This part carries one leg of a load-bearing exoskeleton from a pivot behind the pelvis round to the hip. Make 40 a year, half for each side.

Datum: the pivot axis, fore and aft, midway between two plates 40 mm apart. The pivot runs in two flanged bushes, 23 mm outside, 16.5 long, flanges 1.5 thick; leave 0.2 mm of end float. The hip joint's axis is 152 mm outboard and 150 forward. Its block has an upright slot 18.1 mm wide with a round floor, open to the rear from 43 mm behind that axis. Two 8 mm dowels cross it 57 and 93 behind the axis, and two M6 bolts 75 behind, 11 above and below.

Swing is 5 degrees in and 30 out. The inward stop is a pad 6 mm across, centred 48 mm inboard, 14.5 above the axis. The outward stop is a 12 mm post centred 31 inboard, 36.4 below.

Load: 1.6 kN upward at the hip axis in a laden step. When the wearer stands upright on this leg with 100 kg on the back, the hip block passes on 1 kN upward and 290 N m about the hip axis, which keeps the load from tipping backward.

The load sits out to the side and forward, so the arm is both bent and twisted: 1,600 × 0.152 = 243 N m and 1,600 × 0.150 = 240 N m. In an L cut from 40 mm 7075 plate, the 18 mm wide arm sees at most 51 MPa in bending and about 74 MPa in torsion. The 18 mm also fills the hip block's slot.

Standing, the 290 N m works against the upward 1 kN. At the rear dowel 290 - 1,000 × 0.093 = 197 N m bend the arm with 41 MPa, and 290 - 1,000 × 0.150 = 140 N m twist it, both less than in a step. The dowels, 36 mm apart, have their hardest load here: (290 - 1,000 × 0.075) / 0.036 = 6.0 kN each, and half of the 1 kN brings one to 6.5 kN, or 45 MPa on its hole in the lever.

The blank is plasma cut, then milled to profile from both faces, so the cutter reaches only half the depth. The corner has radii of 45 outside and 27 inside, which a stout cutter follows easily.

At the pivot the hub widens to 36.8 mm. Two 1.5 mm flanges bring it to 39.8 between the plates, which leaves the 0.2 of float. Inboard a tail runs out 58 mm to meet both stops, thinned to 20 mm high so that it reaches them at 5 and 30 degrees. If all 243 N m came onto the inward stop, 243 / 0.048 = 5.1 kN would bend the tail's root with 62 MPa.

Everything is symmetric about mid-height. One part, turned over, serves the other leg.

The model, in FreeCAD:

```python
"""Hip lever. About its roll axis; turned over, it serves the right leg."""

import FreeCAD as App
import Part
from FreeCAD import Vector
from math import sin, tan

HIP_X = 232
ROLL_X, FRAME_Y = 80, 150                     # the pivot, from the wearer's midline and behind the hip axis
LEAD = 0.5                                    # lead-in chamfer
PRESS = 0.02
ROLL_BUSH = (20, 23, 16.5, 30, 1.5)           # bore, outside, length, flange, flange thickness
LEVER_H, LEVER_W, LEVER_HUB = 40, 18, 36.8
TAIL_L, TAIL_H, TAIL_W, TAIL_STEP = 58, 20, 24, 18
LEVER_END, LEVER_DOWEL_D, LEVER_DOWELS_Y = 43, 8, (57, 93)   # two dowels carry the load into the block
LEVER_BOLTS = [(sum(LEVER_DOWELS_Y) / 2, z) for z in (-11, 11)]   # two bolts draw its slot shut
NX = Vector(-1, 0, 0)


def outline(corners):
    """A face through corners (u, v) or (u, v, radius)."""
    spots, ends, edges = [Vector(c[0], c[1], 0) for c in corners], [], []
    for k, c in enumerate(corners):
        at = spots[k]
        back = (spots[k - 1] - at).normalize()
        on = (spots[(k + 1) % len(spots)] - at).normalize()
        half, r = back.getAngle(on) / 2, c[2] if len(c) > 2 else 0
        if r:
            middle = at + (back + on).normalize() * (r / sin(half) - r)
            ends.append((at + back * (r / tan(half)), middle, at + on * (r / tan(half))))
        else:
            ends.append((at, None, at))
    for (first, middle, last), following in zip(ends, ends[1:] + ends[:1]):
        if middle is not None:
            edges.append(Part.Arc(first, middle, last).toShape())
        if (following[0] - last).Length > 1e-6:
            edges.append(Part.LineSegment(last, following[0]).toShape())
    return Part.Face(Part.Wire(edges))


def slab(corners, a, b):
    """Extrudes an outline from a to b along z."""
    face = outline(corners)
    face.translate(Vector(0, 0, a))
    return face.extrude(Vector(0, 0, b - a))


def box(x, y, z):
    return Part.makeBox(abs(x[1] - x[0]), abs(y[1] - y[0]), abs(z[1] - z[0]), Vector(min(x), min(y), min(z)))


def hole(d, at, along, depth):
    """A hole from the face at `at`."""
    return Part.makeCylinder(d / 2, depth, at, along)


LEVER_X, LEVER_Y = HIP_X - ROLL_X, LEVER_END - FRAME_Y
LEVER_HALF = [(-TAIL_L, TAIL_W / 2, 3), (-34, TAIL_W / 2, 10), (-21, LEVER_HUB / 2, 3), (19, LEVER_HUB / 2, 8), (52, LEVER_W / 2, 30)]
LEVER_PLAN = (LEVER_HALF + [(LEVER_X + LEVER_W / 2, LEVER_W / 2, 45), (LEVER_X + LEVER_W / 2, LEVER_Y, LEVER_W / 2), (LEVER_X - LEVER_W / 2, LEVER_Y, LEVER_W / 2),
                            (LEVER_X - LEVER_W / 2, -LEVER_W / 2, 45 - LEVER_W)] + [(x, -y, r) for x, y, r in LEVER_HALF[::-1]])

part = slab(LEVER_PLAN, -LEVER_H / 2, LEVER_H / 2)
part = part.cut(hole(ROLL_BUSH[1], Vector(0, -LEVER_HUB / 2, 0), Vector(0, 1, 0), LEVER_HUB))
for s in (1, -1):
    part = part.cut(box((-TAIL_L, -TAIL_STEP), (-LEVER_HUB / 2, LEVER_HUB / 2), (s * TAIL_H / 2, s * LEVER_H / 2)))
    part = part.cut(Part.makeCone(ROLL_BUSH[1] / 2 + LEAD, ROLL_BUSH[1] / 2, LEAD, Vector(0, s * LEVER_HUB / 2, 0), Vector(0, -s, 0)))
for y in LEVER_DOWELS_Y:
    part = part.cut(hole(LEVER_DOWEL_D - PRESS, Vector(LEVER_X + LEVER_W / 2, y - FRAME_Y, 0), NX, LEVER_W))
for y, z in LEVER_BOLTS:
    part = part.cut(hole(6.6, Vector(LEVER_X + LEVER_W / 2, y - FRAME_Y, z), NX, LEVER_W))

result = part.removeSplitter()
Part.show(result)
```
